Holds the rear bearing of a hollow cable tube in a robot's wrist joint, coaxial with an encoder. Datum: the rear face of the encoder's reader housing, in mm to the rear.

- Reader housing: outside 49.98; three M3 screws pass through it on a 45 circle and clamp this part too. Their heads bear at 8.4.
- Encoder ring, Ø36, turns from 0.9 to 5.9 and must not be touched.
- Bearing 20 × 27 × 4 sits from 6.4 to 10.4, tight in its bore, pushed in from the front.
- The tube, Ø20, ends at 12.4.
- A circuit board stands at 15.4.

The tube turns at 44 rpm at most and loads the bearing lightly. Bearing and reader housing should share one axis within a few hundredths. 600 a year.

The tight requirement is the common axis. I turn the cup from 6061 and bore the lip over the reader housing and the bearing's seat in one chucking. The lip is Ø50 and 2 mm long, so it has 0.02 mm of play on the housing.

Inside, a room of Ø37.6 clears the turning ring by 0.8 mm all round. The cup's outside is Ø54, enough for the three 3.4 mm screw holes with 2 mm of metal between them and that room.

The bearing's seat is 26.99 mm, a light press, and 4 mm deep. Behind it a rim closes in to Ø25, which stops the outer ring and lets the tube's end through. Toward the front no rim holds the bearing, and the press alone isn't enough in a warm joint: the aluminium outgrows the steel ring by 0.0003 mm per degree, so the 0.01 mm is gone some 30 degrees above room temperature, and the encoder ring turns only 0.5 mm away. I therefore also set the outer ring in its seat with retaining compound. It goes on the ring's outside as a thin film, kept off the shields, and cures before the cup is fitted over the tube. To change the bearing, the cup is warmed until the compound lets go.

Around the seat the rear wall is only 2 mm, so the screw heads sit low beside a Ø32 boss. The boss ends at 11.9 mm, 3.5 mm short of the circuit board.

The model, in build123d:

```python
"""Small tail cup. z = 0 is the front of the bearing, 6.4 behind the reader housing's rear face, and z points to the front."""

import math
from dataclasses import dataclass
from build123d import *

GAP = 1                                 # between a housing's nose and the link that it turns
CLEAR = {3: 3.4, 4: 4.5, 5: 5.5, 6: 6.6, 8: 9, 10: 11, 12: 13.5}
LEAD_IN = 0.5
SEAT = 0.01                             # press of the bearing's outer ring, which is also set with retaining compound: the press is lost when warm


@dataclass(frozen=True)
class Size:
    """One size of joint. Its z is the axis, 0 at the housing's nose and positive toward the output. All of it is inside"""
    name: str
    gear: int               # catalogue size of the strain-wave gear
    ratio: int
    gear_d: float           # outer ring of the crossed roller bearing
    race_d: float
    spline_d: float
    pitch_d: float
    count: int              # radial screws of a link
    ring_count: int         # the gear's own bolt circles
    out_count: int
    ring_pcd: float
    ring_screw: tuple       # thread, length
    out_pcd: float
    out_screw: tuple
    link_screw: tuple
    collar: float           # lengths along the axis, from the nose inward
    spline: float
    race: float
    brim: float
    flange: float
    web: float
    seat: float
    collar_d: float
    spigot_d: float
    spigot: float
    cup_d: float
    stub_d: float
    case_d: float
    stator_d: float
    stator_bore: float
    stack: float
    winding: float
    journal: float          # rotor bearings: bore and outside
    bearing_d: float
    shaft_bore: float
    tube_d: float
    tube_bore: float
    tube_press: float       # interference of the steel cable tube in its aluminium flange, which widens when warm
    plate: float
    brake_d: float
    brake: float
    brake_screw: tuple
    lead_r: float           # where the motor's three wires leave
    lead_d: float
    tail_d: float           # outside of the cable tube's bearing
    board: str
    watts: int
    motor_nm: float         # continuous
    gear_nm: tuple          # the gear's limits: average and repeated peak
    brake_nm: int

    z_spline = property(lambda j: -j.collar)
    z_race = property(lambda j: j.z_spline - j.spline)
    z_brim = property(lambda j: j.z_race - j.race)
    z_flange = property(lambda j: j.z_brim - j.brim)
    z_seat = property(lambda j: j.z_flange - j.flange)
    z_web = property(lambda j: j.z_flange - j.web)
    z_lip = property(lambda j: j.z_web + 2)             # rear face of the front bearing
    z_seal = property(lambda j: j.z_lip + BEARING_W + 4)
    z_tip = property(lambda j: j.z_spline - 8)          # the rotor shaft's nose
    z_hub = property(lambda j: j.z_race - 3)            # the wave generator's shoulder
    z_stack = property(lambda j: j.z_web - 2 - j.winding)
    z_case = property(lambda j: j.z_stack - j.stack - j.winding - 4)
    z_bearing = property(lambda j: j.z_case + 6)        # front face of the rear bearing
    z_plate = property(lambda j: j.z_case - j.plate)
    z_brake = property(lambda j: j.z_plate - j.brake)
    z_board = property(lambda j: j.z_plate - BOARDS[j.board].post)
    z_retainer = property(lambda j: j.z_board - PCB - BOARDS[j.board].spacer)
    z_ring = property(lambda j: j.z_brake - READER_POST - PCB - READER_GAP)     # front face of the output encoder ring
    z_cup = property(lambda j: j.z_ring - ENCODER_W - 0.5)                      # front face of the cable tube's bearing
    z_tail = property(lambda j: j.z_cup - TAIL_W - 2)
    z_link = property(lambda j: GAP + j.spigot / 2)
    brake_pcd = property(lambda j: j.brake_d - j.brake_screw[0] - 4)
    rated = property(lambda j: round(min(j.gear_nm[0], j.motor_nm * (j.ratio + 1) * EFFICIENCY)))
    land_d = property(lambda j: j.tube_d + 2)           # the cable tube under its seal
    ring_d = property(lambda j: j.journal + (10 if j.journal > 30 else 6))      # encoder rings
    reader_d = property(lambda j: j.ring_d + 14)        # their reader's housing, and its spigot
    reader_pilot = property(lambda j: j.ring_d + 4)


SMALL = Size("Small", 25, 100, gear_d=110, race_d=90, spline_d=85, pitch_d=63, count=8, ring_count=12, out_count=16, ring_pcd=102, ring_screw=(4, 35), out_pcd=77, out_screw=(4, 30), link_screw=(4, 10),
             collar=6, spline=14, race=18, brim=3, flange=5, web=4, seat=10, collar_d=102, spigot_d=96, spigot=15, cup_d=85, stub_d=108,
             case_d=88, stator_d=76, stator_bore=46, stack=24, winding=6, journal=30, bearing_d=42, shaft_bore=22, tube_d=20, tube_bore=17, tube_press=0.05,
             plate=5, brake_d=58, brake=16, brake_screw=(3, 20), lead_r=32.5, lead_d=2, tail_d=27, board="Small", watts=400, motor_nm=1.3, gear_nm=(140, 204), brake_nm=2)
EFFICIENCY = 0.75                           # of a strain-wave gear
BEARING_W = 7
TAIL_W = 4                                  # 6706 and 6704
PCB = 1.6
ENCODER_W, READER_POST, READER_GAP, RING_ROOM, TAIL_WEB = 5, 7, 0.9, 1.6, 2
PILOT = 2                                   # length of the pilots from bearing plate to brake, brake to reader and reader to tail cup


@dataclass(frozen=True)
class Board:
    """A drive board and its plugs (length, width, height). All face the cap, and a bus plug passes the cable tube"""
    d: float
    hole_d: float
    pcd: float
    post: float             # standoff under it
    spacer: float           # standoff over it
    notch_r: float
    notch_w: float
    bus_r: float            # inner end of the bus plugs
    bus_plug: tuple
    motor_r: float
    motor_plug: tuple
    signal_r: float
    pin: float              # hole of a power pin
    power_d: float          # cables
    data_d: float
    row: float              # where the transistors lie
    block: tuple            # section of the heat block over them


BOARDS = {"Large": Board(122, 32, 108, 45, 15, 51, 16, 24, (22, 18, 9), 53, (10, 22, 9), 54, 3.6, 7, 4, 28, (60, 12)),
          "Small": Board(88, 23, 74, 40, 12, 38, 12, 17, (16, 13, 7), 34, (7, 15, 7), 36, 2, 5, 4, 19, (40, 10))}


def corners(points, closed=True):
    """Lines (a, b) and arcs (a, middle, b) through the points. A third number rounds that corner, or bevels it if negative."""
    runs = []
    for i, p in enumerate(points):
        here, size = Vector(p[0], p[1]), p[2] if len(p) > 2 else 0
        if not size:
            runs.append((here,))
            continue
        back, on = ((Vector(q[0], q[1]) - here).normalized() for q in (points[i - 1], points[(i + 1) % len(points)]))
        half = math.radians(back.get_angle(on)) / 2
        leg = size / math.tan(half) if size > 0 else -size
        middle = [here + (back + on).normalized() * (size / math.sin(half) - size)] if size > 0 else []
        runs.append((here + back * leg, *middle, here + on * leg))
    path = []
    for run, after in zip(runs, runs[1:] + runs[:1] * closed + [None] * (not closed)):
        path += [run] * (len(run) > 1)
        if after and (after[0] - run[-1]).length > 1e-6:
            path.append((run[-1], after[0]))
    return path


def outline(points, plane=Plane.XY):
    return plane * Face(Wire([Edge.make_line(*run) if len(run) == 2 else Edge.make_three_point_arc(*run) for run in corners(points)]))


def turn(profile):
    """Revolves (diameter, z) corners about z."""
    revolve(outline([(d / 2, *rest) for d, *rest in profile], Plane.XZ), Axis.Z)


def revolved(profile):
    with BuildPart() as piece:
        turn(profile)
    return piece.part


UP, DOWN = Rot(0, 0, 0), Rot(180, 0, 0)


def bolt_circle(pcd, count, z, facing=UP, start=0):
    """Places of holes: each has its z out of the face."""
    return [Rot(0, 0, start + 360 * k / count) * Pos(pcd / 2, 0, z) * facing for k in range(count)]


def cut(places, profile):
    tool = revolved(profile)
    with Locations(*places):
        add(tool, mode=Mode.SUBTRACT)


def drill(places, d, depth):
    cut(places, [(0, 0.5), (d, 0.5), (d, -depth), (0, -depth)])


def reader_holes(j, z):
    return bolt_circle(j.ring_d + 9, 3, z, DOWN, 30)


def tail_cup_profile(j):
    """Its lip centres it on the reader's housing. It covers the output ring and carries the cable tube's bearing, whose front is z = 0; lip and seat are bored in one chucking."""
    rim, outer, inner, web, floor, seat = j.z_ring + READER_GAP - j.z_cup, j.reader_d + 4, j.ring_d + RING_ROOM, -TAIL_WEB, -TAIL_W, j.tail_d - SEAT
    return [(inner, rim), (j.reader_d, rim), (j.reader_d, rim + PILOT, -0.3), (outer, rim + PILOT, -0.3), (outer, web, -LEAD_IN), (j.tail_d + 5, web), (j.tail_d + 5, floor - 1.5, -0.3),
            (j.tail_d - 2, floor - 1.5), (j.tail_d - 2, floor), (seat, floor), (seat, 0, -0.3), (inner, 0)]


j = SMALL

with BuildPart() as cup:
    turn(tail_cup_profile(j))
    drill(reader_holes(j, -TAIL_WEB), CLEAR[3], TAIL_WEB + ENCODER_W + 2)

result = cup.part
```
